We want an enclosure for the emergency stop button and supply socket of a 12 V laboratory rig. It goes beside the front left corner of the rig's base.

Heights are from the bench. The base's top is 15.5 mm up. It has two M4 threads 22 apart, 10 in from its left edge. The button faces up. It has an M16 neck that reaches 26 mm behind the outer face, and a 19 mm nut. The supply plugs in from the left, into an M8 socket 15 long. Two cords leave to the rear through an M12 gland with a 15 mm nut.

People will hit the button with the flat of the hand: allow 200 N. The base is acrylic and must not take that blow. Wet hands and toothpaste splash are normal. All nuts must be reachable during assembly. One a year.

The blow should go into the bench, so the box stands on it and is only tied to the base. The 3 mm top panel bends most, and 200 N on it is to be tested.

For one box a year I print it in yellow PETG, which stands water and is easy to see. It is a 50 mm cube, open below, so every nut goes on from underneath. The button's neck ends 24 mm above the bench. The socket and gland sit at 14 mm, so the wires pass under the neck.

A tongue 36 wide and 5 thick reaches 16.5 mm out, across a 0.5 mm gap and 16 mm over the base. A 45 degree slope above it stiffens it. The box is printed on its top face, and that slope then builds without support. Two 9 mm wells are sunk through the slope for the M4 screw heads, and only these need support. Panel holes have 0.3 mm of play.

Acrylic sheet can be 1 mm too thick. With the tongue's underside at 15.5 mm, the box would then hang on its tongue, clear of the bench, and the blow would go into the base and its threads. So the underside is at 16.8 mm, which leaves a gap of 1.3 mm over a base of nominal height and 0.3 mm over one that is 1 mm too thick. The gap is measured with the box standing on the bench. Shims round both screws must fill that gap before they are tightened. The screws sit 10.5 mm outside the box's foot, so over an open gap they would tip its outer edge off the bench, and the blow would then pull on their threads. Over 1.3 mm of shims, M4 x 12 screws still reach 5.7 mm into the base.

The model, in CadQuery:

```python
"""Stop box. Stands on the bench, which takes the blow; its tongue is screwed to the base."""

import cadquery as cq

CLEAR = {3: 3.4, 4: 4.5, 5: 5.5, 6: 6.6}
BASE_T = 9.5
FOOT_H = 6
DECK = FOOT_H + BASE_T
TONGUE_Z = DECK + 1.3  # the tongue's underside clears a base that is 1 too thick; shims fill the gap
BOX_W, BOX_H, BOX_WALL, BOX_TONGUE, BOX_SCREWS, BOX_PORT_Z = 50, 50, 3, (16.5, 36, 5), (35.5, 22), 14  # tongue: reach, width, thickness
STOP_D, JACK_D, GLAND_D, PANEL_PLAY = 16, 8, 12, 0.3
STANDING = (True, True, False)


def port(plane, at, d):
    """A round bar through the wall, from a point along the plane's normal."""
    return cq.Workplane(plane, origin=at).circle((d + PANEL_PLAY) / 2).extrude(BOX_WALL)


(reach, width, thickness), wall = BOX_TONGUE, BOX_W / 2

cavity = (
    cq.Workplane("XY")
    .box(BOX_W - 2 * BOX_WALL, BOX_W - 2 * BOX_WALL, BOX_H - BOX_WALL, centered=STANDING)
    .edges("|Z")
    .fillet(2)
)
tongue = (
    cq.Workplane("XZ")
    .polyline([(wall, TONGUE_Z), (wall + reach, TONGUE_Z), (wall + reach, TONGUE_Z + thickness), (wall, TONGUE_Z + thickness + reach)])
    .close()
    .extrude(width / 2, both=True)
)
box = (
    cq.Workplane("XY")
    .box(BOX_W, BOX_W, BOX_H, centered=STANDING)
    .edges("|Z")
    .fillet(BOX_WALL + 2)
    .faces(">Z")
    .edges()
    .chamfer(1)
    .cut(cavity)
    .union(tongue)
)

# screw holes, counterbored down to the tongue
box = (
    box.copyWorkplane(cq.Workplane("XY", origin=(BOX_SCREWS[0], 0, BOX_H)))
    .rarray(1, BOX_SCREWS[1], 1, 2)
    .cboreHole(CLEAR[4], 9, BOX_H - TONGUE_Z - thickness, depth=BOX_H - TONGUE_Z)
)

# ports for the stop, the jack and the gland
box = (
    box.cut(port("XY", (0, 0, BOX_H - BOX_WALL), STOP_D))
    .cut(port("YZ", (-BOX_W / 2, 0, BOX_PORT_Z), JACK_D))
    .cut(port("XZ", (8, BOX_W / 2, BOX_PORT_Z), GLAND_D))
)

result = box
```
